- Needed: 80,000 a year, four per pool cleaner.
- It lets a track wheel turn on a fixed post and stops it from coming off.
- Datum: the post's axis; distances outward from the frame's land.
- Post: 36 mm diameter at the land, 35.3 at its end, 19 out. In its end is a pilot for one 3.5 mm screw, 13 off the axis.
- Opposite that screw, 10.5 off the axis, an 8 mm turning shaft comes out of the post.
- Wheel: bore 40.4 at the land, 40.8 at its outer end, 18.7 out. A recess 52 mm across lies beyond it.
- A gear on the shaft starts 22.8 out and may rub inward.
- Load: up to 340 N radially, at 65 rpm.
- Pool water with fine sand; no lubrication.

A sleeve alone would let the wheel walk off, and a separate washer would be one more piece to lose. This bush is therefore a cap: a sleeve about 2 mm thick with a 3 mm disc, 46 mm across, that overlaps the wheel's bore.

HDPE slides well when wet, and a worn bush costs less to replace than a frame. Pressure is low: 340 N / (40 × 18 mm) = 0.5 MPa, at 0.14 m/s.

Inside, the sleeve follows the post's taper with about 0.1 mm of clearance. Outside it grows from 40 to 40.4 mm, along with the wheel's bore. The disc leaves the wheel 0.3 mm at its outer end.

The single screw sits off-centre because the shaft needs the other side. That also keeps the bush from turning with the wheel. Round the 8.3 mm shaft hole a 13 mm boss stands 0.5 mm proud of the disc, so the gear rubs on a small smooth face.

The part in FreeCAD (millimetres):

```python
"""Wheel bush. A sleeve on the post, with the disc that keeps the wheel on. The turning shaft passes it on +x. Z runs outward along the post's axis, and the frame's land is at z = 164."""

import FreeCAD as App
import Part
from FreeCAD import Vector

WALL = 3
CLEAR = {2.9: 3.2, 3.5: 3.9, 4.2: 4.6}
POST_D, POST_END = 36, 183  # wheel post
BUSH_D, BUSH_DISC_D, BUSH_SCREW_R = 40, 46, 13
RING_MODULE, RING_TEETH, ROLLER_GEAR_TEETH = 1.5, 38, 24
SPUR_X = 164.5
RING_X = 187
ROLLER_OFFSET = RING_MODULE * (RING_TEETH - ROLLER_GEAR_TEETH) / 2
SHAFT_D = 8


def rod(d, z0, z1, x=0):
    """A round of diameter d from z0 to z1, with its axis at x."""
    return Part.makeCylinder(d / 2, z1 - z0, Vector(x, 0, z0))


def taper(r0, r1, z0, z1):
    """A round about Z, of radius r0 at z0 and r1 at z1."""
    return Part.makeCone(r0, r1, z1 - z0, Vector(0, 0, z0))


r = BUSH_D / 2
sleeve = taper(r - 0.5, r, SPUR_X, SPUR_X + 1).fuse(taper(r, r + 0.18, SPUR_X + 1, POST_END))
sleeve = sleeve.cut(taper(POST_D / 2 + 0.1, POST_D / 2 - 0.25, SPUR_X, POST_END))

bush = sleeve.multiFuse([
    rod(BUSH_DISC_D, POST_END, POST_END + WALL),
    rod(13, POST_END + 1, RING_X - 0.5, ROLLER_OFFSET),
]).removeSplitter()
bush = bush.cut(rod(SHAFT_D + 0.3, 180, 190, ROLLER_OFFSET))
bush = bush.cut(rod(CLEAR[3.5], 180, 190, -BUSH_SCREW_R))

result = bush.removeSplitter()
Part.show(result)
```
